This plate closes the top of a small quadcopter's body and carries its 190 g battery, which presses on it with up to 14.5 N at full thrust. Measured from the centreline and from the middle between the rotors, with the tail toward +y, its supports take M3 screws from above at x ±15.5, y -36.3; x ±21, y 33.5; and x ±14, y 55.5 mm. The battery stands on a 32 x 64 mm pad centred at y 6, and a 22 mm strap passes round pad and plate at y 8.5. A balance plug, 19.8 mm across its head and 4.8 mm deep, is pushed down through the plate's level at y 55.6. Open circuit boards lie below. It flies outdoors in dry weather, and 3,000 are needed a year.

Bare boards lie underneath, so I want a sheet that insulates: phenolic laminate, 2 mm thick, routed in one outline. Six 3.2 mm holes take the screws.

The edge is drawn in to 43 mm over a length of 24 mm, so the 22 mm strap sits in a waist and can't creep along. At the rear the plate splits into two ears with 20.8 mm between them. They reach the last pair of screws and leave the balance plug free.

Three hexagonal windows save about 1.6 g. Under the battery, the weakest section is at the middle window, where 27.4 mm of width is left. Taking all 14.5 N as a central load on the 70 mm between the first two pairs of supports, the moment is 253 N mm. On 18.3 mm³ that gives 14 MPa, which is low for this laminate.

CAD program (CadQuery, mm):

```python
"""Top plate."""

import math
import cadquery as cq

TOP_T = 2
M3_CLEAR = 3.2
LUG_SCREW, SHORT_POST, LONG_POST = (15.5, -36.3), (21, 33.5), (14, 55.5)
TOP_EAR = [(16, 66.5, 0.8), (10.4, 60.5, 2), (10.4, 51.8, 1.5)]
TOP_PLATE = [(16.5, -40.5, 2), (19.5, -37.5, 3), (24.3, -30, 3), (24.3, -5.5, 1.5), (21.5, -3.5, 1.2), (21.5, 20.5, 1.2), (24.3, 22.5, 1.5), (24.6, 36, 3), (20.6, 41, 4), *TOP_EAR]
TOP_WINDOWS = [(-17, 9), (8, 9), (31, 8)]


def both(half):
    """An outline that is symmetric about x = 0, from its +x half."""
    return [*half, *((-p[0], *p[1:]) for p in reversed(half))]


def pairs(*points):
    return [(s * x, y) for x, y in points for s in (1, -1)]


def rounded(points):
    """For each (x, y, radius) corner the start, middle and end of its arc."""
    spots = [cq.Vector(x, y) for x, y, _ in points]
    turns = []
    for k, (spot, (_, _, r)) in enumerate(zip(spots, points)):
        back = (spots[k - 1] - spot).normalized()
        on = (spots[(k + 1) % len(spots)] - spot).normalized()
        half = back.getAngle(on) / 2
        reach = r / math.tan(half)
        turns.append((spot + back * reach, spot + (back + on).normalized() * (r / math.sin(half) - r), spot + on * reach))
    return turns


def outline(points):
    """A closed wire through such corners."""
    (start, middle, end), *others = rounded(points)
    sketch = cq.Workplane("XY").moveTo(start.x, start.y).threePointArc(middle, end)
    for start, middle, end in others:
        sketch = sketch.lineTo(start.x, start.y).threePointArc(middle, end)
    return sketch.close()


part = (
    outline(both(TOP_PLATE))
    .extrude(TOP_T)
    .faces(">Z")
    .workplane(origin=(0, 0, 0))
    .pushPoints(pairs(LUG_SCREW, SHORT_POST, LONG_POST))
    .hole(M3_CLEAR)
)
for y, radius in TOP_WINDOWS:
    window = (
        cq.Workplane("XY")
        .transformed(offset=(0, y, 0), rotate=(0, 0, 30))
        .polygon(6, 2 * radius)
        .extrude(TOP_T)
        .edges("|Z")
        .fillet(1.5)
    )
    part = part.cut(window)

result = part
```
